A small shaker needs the driving pulley for its belt: 600 a year. The motor gives 15 W at 3,000 rpm. A round elastic belt of 3 mm runs to a pulley of 60 mm pitch diameter, 89 mm away, whose shaft must reach 1,200 rpm with about a tenth of the motor's speed in reserve. Measured down from the face of the motor's mounting plate, the belt's centre line lies at 24 mm and the shaft's end at 25 mm. The shaft is 5 mm thick, with a flat 0.5 mm deep from 7 mm down to its end. The machine's bottom plate lies 8.5 mm below the belt line. The pulley must come off for service.

The ratio comes first. For 1,200 rpm at nine tenths of motor speed I need 60 x 1,200 / 2,700 = 26.7 mm, so the pitch diameter is 27 mm. The belt still wraps about 159° of it.

The groove has a radius of 1.65 mm, slightly more than the cord's, in a rim 6 mm wide and 30 mm across. At full power the motor gives 48 N mm, which is only 3.5 N at the belt, so aluminium turned from bar is ample.

The belt runs close to the shaft's end, so the hub points back toward the motor. It is 18 mm across and takes an M4 set screw, 10.5 mm from the rim's outer face, which lands on the flat. The 6.5 mm of metal there houses a 6 mm screw completely, so nothing sticks out while it turns. A nose of 11 mm diameter brings the length to 18 mm, of which 16 mm sit on the shaft.

CAD program (CadQuery, mm):

```python
"""Motor pulley.

z = 0 is the rim's outer face, 27 mm below the face of the motor's mounting plate; z points up, toward the motor.
BELT_Z, PULLEY_Z and the deck and chassis heights are measured from the bench that the machine stands on.
"""

import cadquery as cq

T = 1.5
DECK_Z = 94.5
DECK_UNDER = DECK_Z - T
SHOULDER_D = 11
BEARING_W = 7
CHASSIS_PILLAR_L = 40
CHASSIS_TOP = DECK_UNDER - CHASSIS_PILLAR_L
SPACER_L = 8
MAIN_SEAT_L = 2 * BEARING_W + SPACER_L
BELT_D = 3
GROOVE_R = 1.65
BELT_Z = 16
MOTOR_PITCH = 27
MOTOR_HUB = 18
PULLEY_W = 6
PULLEY_HUB_L = 9
PULLEY_Z = BELT_Z - PULLEY_W / 2
PULLEY_L = CHASSIS_TOP - MAIN_SEAT_L - PULLEY_Z
PULLEY_SCREW_Z = PULLEY_W + PULLEY_HUB_L / 2
MOTOR_SHAFT = 5


def set_screw_hole(z, d=4):
    return cq.Workplane("YZ", origin=(0, 0, z)).circle(d / 2).extrude(20)


pitch = MOTOR_PITCH
hub = MOTOR_HUB
bore = MOTOR_SHAFT

# U-shaped belt groove: round bottom, straight walls out past the rim
groove_x = pitch / 2 - BELT_D / 2 + GROOVE_R
groove_z = PULLEY_W / 2
groove = (
    cq.Workplane("XZ")
    .moveTo(groove_x, groove_z - GROOVE_R)
    .lineTo(pitch / 2 + BELT_D, groove_z - GROOVE_R)
    .lineTo(pitch / 2 + BELT_D, groove_z + GROOVE_R)
    .lineTo(groove_x, groove_z + GROOVE_R)
    .threePointArc((groove_x - GROOVE_R, groove_z), (groove_x, groove_z - GROOVE_R))
    .close()
    .revolve(360, (0, 0, 0), (0, 1, 0))
)

wheel = (
    cq.Workplane("XY")
    .circle(pitch / 2 + BELT_D / 2)
    .extrude(PULLEY_W)
    .cut(groove)
    .union(cq.Workplane("XY").circle(hub / 2).extrude(PULLEY_W + PULLEY_HUB_L))
    .union(cq.Workplane("XY").circle(SHOULDER_D / 2).extrude(PULLEY_L))
    .cut(cq.Workplane("XY").circle(bore / 2).extrude(PULLEY_L))
    .cut(set_screw_hole(PULLEY_SCREW_Z))
)

result = wheel
```
